The frame of a drive bogie rocks ±4° about a horizontal steel pin, so that both wheels stay on the floor. A bearing is needed at each end of the pin. Distances run along the pin from the middle of the bogie.
- Pin diameter 19.95 mm; it stands still in a steel shaft foot whose flat side is at 30.
- The bogie's cross plate lies from 40 to 50 and has a 26 mm bore on the same axis.
- Radial load up to 1,400 N per bearing: half the weight, and the tilting moment of the wheels' pull.
- The wheels' pull acts along the pin, up to 800 N, from cross plate to shaft foot.
- The bogie may float along the pin by less than 1 mm in all.
- Slow, small movements; dust; no regular greasing.
- 480 a year.

Load comes from two directions, across the pin and along it, and there is a 10 mm gap between plate and shaft foot to fill. A flanged bush does all three jobs in one turned piece. Phosphor bronze suits slow rocking on a steel pin under light pressure.

The flange is 34 mm across and 9.6 mm thick, which leaves 0.4 mm of play at each shaft face. Its ring takes 800 N at about 1.6 MPa. The bore runs on through the flange, but only the body closes as it is pressed in, so a new bush carries the pin on about 9 mm there. The radial load then makes about 8 MPa, which is still light for phosphor bronze.

The body is 26.04 mm for a press fit in the 26 mm bore, and ends 0.5 mm inside the plate. I turn the inside to 20.04, since it closes as the bush goes in. Chamfers of 0.5 mm lead in both pin and bush.

The part in FreeCAD (millimetres):

```python
"""Rocker bush. z = 0 is the cross plate's inner face, 40 from the middle of the bogie, and z runs outward."""

import FreeCAD as App
import Part
from FreeCAD import Vector

CHEEK_T = 10
CROSS_Y = 40
ROCKER_D = 20
PRESS = 0.04
BUSH_D = 26
BUSH_FLANGE = 34
FOOT_FLAT = 30


def turned(*corners):
    """Revolves a half section of (diameter, z) or (diameter, z, chamfer) corners about z."""
    spots, points = [Vector(c[0] / 2, 0, c[1]) for c in corners], []
    for k, corner in enumerate(corners):
        neighbours = (spots[k - 1], spots[(k + 1) % len(spots)])
        points += [spots[k] + (n - spots[k]).normalize() * corner[2] for n in neighbours] if len(corner) > 2 else [spots[k]]
    section = Part.Face(Part.makePolygon(points + [points[0]]))
    return section.revolve(Vector(0, 0, 0), Vector(0, 0, 1), 360)


BUSH_FLANGE_T = CROSS_Y - FOOT_FLAT - 0.4

inside = ROCKER_D + PRESS  # it closes as it is pressed in
bush = turned((inside, -BUSH_FLANGE_T, 0.5), (BUSH_FLANGE, -BUSH_FLANGE_T, 0.5), (BUSH_FLANGE, 0), (BUSH_D + PRESS, 0), (BUSH_D + PRESS, CHEEK_T - 0.5, 0.5), (inside, CHEEK_T - 0.5, 0.5))

result = bush
Part.show(result)
```
